Some cross members of a carrier's deck need stiffening from below. They are box tubes, 30 wide, 20 high and 2 thick, and they rest on two runners whose inner faces are 494 mm apart. Alone, such a tube yields when one foot of an 800 kg load, 1.96 kN, stands midway.

Your part goes under the cross member and between the runners. There is little height: ventilation hoods rise to 24 mm below the cross member's underside, and some of these parts pass right over them.

It lives under an unpainted deck, in splashed mud and fertiliser. Four per machine, so 240 a year. Keep the stress below half of yield.

The foot bends the pair by 1,960 N × 494 / 4 = 242 N m. Depth is the cheapest way to carry that, and 24 mm is available.

I put a second 30 × 20 × 2 tube directly under the first. The pair is 40 deep with a section modulus of 2,820 mm³, so the stress drops to 86 MPa. The stainless yields at about 210. The hoods keep 4 mm of clearance.

The material is 304, since the deck stays bare. The part is one straight length of 494 with two square saw cuts. It fits between the runners, whose side faces cover its ends. Being as wide as the cross member, it can be welded to it along both edges, and the pair needs that to act as one beam.

CAD program (FreeCAD, mm):

```python
"""Tie tube."""

import FreeCAD as App
import Part
from FreeCAD import Vector

TUBE, TUBE_H, TUBE_WALL = 30, 20, 2  # the frame is 30 x 20
RUNNER_X = 262


def rounded_bar(length, w, h, radius):
    """A solid bar along x, centred on the origin, with its four long edges rounded."""
    bar = Part.makeBox(length, w, h, Vector(-length / 2, -w / 2, -h / 2))
    long_edges = [e for e in bar.Edges if e.BoundBox.XLength > length / 2]
    return bar.makeFillet(radius, long_edges)


def box_tube(length, w, h, wall=TUBE_WALL):
    """A tube along x, w across y and h high."""
    outer = rounded_bar(length, w, h, wall + 1)
    inner = rounded_bar(length + 2 * w, w - 2 * wall, h - 2 * wall, 1)
    return outer.cut(inner)


result = box_tube(2 * RUNNER_X - TUBE, TUBE, TUBE_H, TUBE_WALL)
Part.show(result)
```
